This pipe takes water from a washbasin's waste down into a bottle trap, whose height is set on site. Depths are below the waste's lower end.

- At the top, a 1.6 washer seals the pipe's end. A separate brass collar, bore 32.1, will be soldered on flush there, for a union nut to pull on.
- The trap grips a standard 32 mm pipe with a wedge ring. The top of the trap is 88 down, and can sit 30 higher or lower.
- Inside the trap the pipe must always end within an inner tube, whose top is 100 down and moves with the trap. That tube's bore narrows evenly from 33.6 to 31.7 over its 92 length.
- Warm, soapy water; the outside is in full view.
- 20,000 sets a year, one in each.

Length is the one real question. With the trap at its lowest, the inner tube begins 130 down, and the pipe must reach past that. With the trap at its highest, the inner tube begins 70 down and its bore closes to 32 after another 76, so the pipe would jam at 146. I cut it to 132; with the washer above it, it ends 133.6 down, 3.6 inside at one limit and 12 clear of jamming at the other.

Stock brass tube, C260, 32 × 1, suits the wedge ring, takes solder and polishes well. It is sawn and polished, and chromed after the collar is on, so that the heat can't spoil the plating. Nothing else needs shaping.

CAD program (FreeCAD, mm):

```python
"""Inlet tube, upright, from its own lower end at z = 0; the brief's depths run down from the waste."""

import FreeCAD as App
import Part
from FreeCAD import Vector

SQUEEZED = 1.6
THICK_SQUEEZED = 2.4
COUNTER_Z = 418  # above the trap's cup, the lowest point
SEAT_Z = -151
WASTE_L = 51
PIPE_D = 32
PIPE_WALL = 1
TUBE_END = 85
WASTE_Z = COUNTER_Z + SEAT_Z + THICK_SQUEEZED
TUBE_TOP = WASTE_Z - WASTE_L - SQUEEZED
TUBE_L = round(TUBE_TOP - TUBE_END)

outside = PIPE_D
inside = PIPE_D - 2 * PIPE_WALL
height = TUBE_L

result = Part.makeCylinder(outside / 2, height).cut(Part.makeCylinder(inside / 2, height))

Part.show(result)
```
